A powered locker door turns on a crank shaft. This disc on the shaft tells a switch that the door is fully open, and is also one face of a slip clutch.

Datum: the shaft's axis at the disc's upper face; 0 degrees is the crank's direction.
- Shaft: 8 mm, with two flats 6.5 mm apart, square to the 0 degree line
- Above: an 11 mm steel sleeve bears on the disc
- Below: a friction ring, 44 mm outside and 32 inside, is glued on. It is pressed with 265 N and passes up to 2 N m to the shaft
- Switch roller, 4.8 mm across: with the door open it stands at 10.9 degrees, its near edge 22.6 mm from the axis. It must then be pushed out to 25 mm, and otherwise run free. It covers the disc's upper 1.7 mm
- Half of the doors are mirror images
- 8,000 a year

Both jobs fit in one flat piece, so it is laser cut from 3 mm mild steel with no bend or boss.

The round part has a radius of 22 mm. That backs the friction ring fully and leaves 0.6 mm to the resting roller. A lobe at 10.9 degrees reaches 25 mm, with a 6 mm nose radius so that the roller climbs it smoothly. Tumbling takes the laser's burr off that edge.

The hole copies the shaft's flats with 0.1 mm of play. At 2 N m each flat is pressed with about 645 N on 7 mm², or 92 MPa on average and about twice that at its edge, still within the steel's 235.

Because the disc is flat and alike on both faces, turning it over makes the mirror-image part. One cutting file serves all the doors, and the ring can be glued to either face.

The model, in FreeCAD:

```python
"""Cam. The origin is on the shaft's axis at mid-thickness, 1.5 mm below the upper face; x is the crank's direction."""

import math
import FreeCAD as App
import Part
from FreeCAD import Vector

CRANK_AT = Vector(-126, 70, 0)
CRANK_PIN = Vector(-195, 14, 0)
SHAFT_D = 8
SHAFT_FLATS = 6.5
CAM_T = 3
CAM_R = 22
CAM_LOBE = 25
CAM_NOSE = 6
CAM_ANGLE = 230


def heading(vector):
    return math.degrees(math.atan2(vector.y, vector.x))


def polar(radius, degrees):
    a = math.radians(degrees)
    return Vector(radius * math.cos(a), radius * math.sin(a), -CAM_T / 2)


def double_d(diameter, across, height):
    hole = Part.makeCylinder(diameter / 2, height, Vector(0, 0, -height / 2))
    flats = Part.makeBox(across, 2 * diameter, height, Vector(-across / 2, -diameter, -height / 2))
    return hole.common(flats)


lobe_angle = CAM_ANGLE - heading(CRANK_PIN - CRANK_AT)
nose_at = CAM_LOBE - CAM_NOSE

# half the angle, seen from the shaft, between the points where the nose meets the round
half = math.degrees(math.acos((CAM_R**2 + nose_at**2 - CAM_NOSE**2) / (2 * CAM_R * nose_at)))
start = polar(CAM_R, lobe_angle - half)
end = polar(CAM_R, lobe_angle + half)

outline = Part.Wire([
    Part.Arc(start, polar(CAM_LOBE, lobe_angle), end).toShape(),
    Part.Arc(end, polar(CAM_R, lobe_angle + 180), start).toShape(),
])
cam = Part.Face(outline).extrude(Vector(0, 0, CAM_T))
cam = cam.cut(double_d(SHAFT_D + 0.1, SHAFT_FLATS + 0.1, 2 * CAM_T))

result = cam
Part.show(result)
```
